- Closes the front of the compartment that holds the two processing chambers of a floor-standing laboratory machine, and supports the front of its worktop.
- Datum: middle of the lower edge, on the front plane of the cabinet.
- Fits between two vertical sheet walls 736 apart, on a flat roof sheet at height 0 and under the worktop sheet at 268.1. It is joined permanently to the walls.
- In front, an 80 high cover is welded on, centred at height 176. Two 12 high trim bars sit above and below it and are held from behind by M4 screws at x = ±180, heights 130 and 222.
- 50 mm is free behind the plate.
- Load: about 200 N from the filled chambers, plus 200 N from someone leaning on the worktop.
- Indoors, wiped with ethanol. 200 a year.

The plate has to fill a rectangle, be welded at both sides and carry the front of the worktop. A flat sheet would offer only its thin edge for that. So it is a shallow pan: 1.9 mm DC01 steel, laser cut, with 20 mm flanges folded backward on every edge. The side flanges lie against the walls, the lower one stands on the roof and the upper one carries the worktop. They also stiffen the 736 mm span.

The inside bend radius equals the sheet thickness all round, so one brake set-up does every fold. The corners stay open by 0.2 mm as a seam to weld. Four 4.5 mm holes let the M4 screws through from behind, which keeps the trim bars free of visible heads. The powder coat follows once the plate is welded into the frame, since welding would burn it.

The part in build123d (millimetres):

```python
"""Front plate. Here z counts from the floor under the machine: the brief's height 0 is z = 850."""

from build123d import *

T_FRAME = 1.9
SEAM = 0.2  # open corner of a folded pan
Z_TOP = 1120
TOP_H = 42
BAY = 736
FLANGE_H = 20
Z_ROOF = 850
STRIP_H = 12
FASCIA_H = 80
Z_FASCIA = Z_TOP - TOP_H - STRIP_H - FASCIA_H / 2
RETORT_X = 180
DOWN = (Align.CENTER, Align.CENTER, Align.MAX)
CUT = Mode.SUBTRACT
PY = (0, 1, 0)
PZ = (0, 0, 1)
SIDES = (-1, 1)


def at(x, y, z, way=PZ):
    return Plane((x, y, z), z_dir=way).location


def on(bases, *places):
    return [base * place for base in bases for place in places]


STRIPS = [Pos(0, 0, Z_FASCIA + s * (FASCIA_H + STRIP_H) / 2) for s in SIDES]
STRIP_SCREWS = [at(s * RETORT_X, T_FRAME, 0, PY) for s in SIDES]


def holes(d, places, depth=30, top=0):
    with Locations(*on(places, Pos(0, 0, top))):
        Cylinder(d / 2, depth, align=DOWN, mode=CUT)


def folded(t, *points, r=None):
    """Section of a bent sheet whose outer face runs anticlockwise through the points."""
    with BuildSketch() as section:
        with BuildLine():
            FilletPolyline(*points, radius=(r or t) + t)
            offset(amount=t, side=Side.LEFT)
        make_face()
    return section.sketch


def pan(w, d, h, t, ends=None):
    """A sheet on z = 0 with four flanges folded up; ends: its section along y, if that has lips."""
    with BuildPart() as piece:
        for plane, across, along, points in ((Plane.XZ, w, d, None), (Plane.YZ, d, w, ends)):
            with BuildSketch(plane):
                add(folded(t, *(points or [(-across / 2, h), (-across / 2, 0), (across / 2, 0), (across / 2, h)])))
            extrude(amount=along / 2 - 2 * t, both=True)
            if not points:  # the flanges reach on to the corner seams; their weld beads are left out
                with BuildSketch(plane):
                    with Locations(*[(s * (across - t) / 2, h / 2 + t) for s in SIDES]):
                        Rectangle(t, h - 2 * t)
                extrude(amount=along / 2 - t - SEAM, both=True)
    return piece.part


height = Z_TOP - T_FRAME - Z_ROOF
with BuildPart() as front:
    add(Location((0, 0, Z_ROOF + height / 2), (-90, 0, 0)) * pan(BAY, height, FLANGE_H, T_FRAME))
    holes(4.5, on(STRIPS, *STRIP_SCREWS))

result = front.part
```
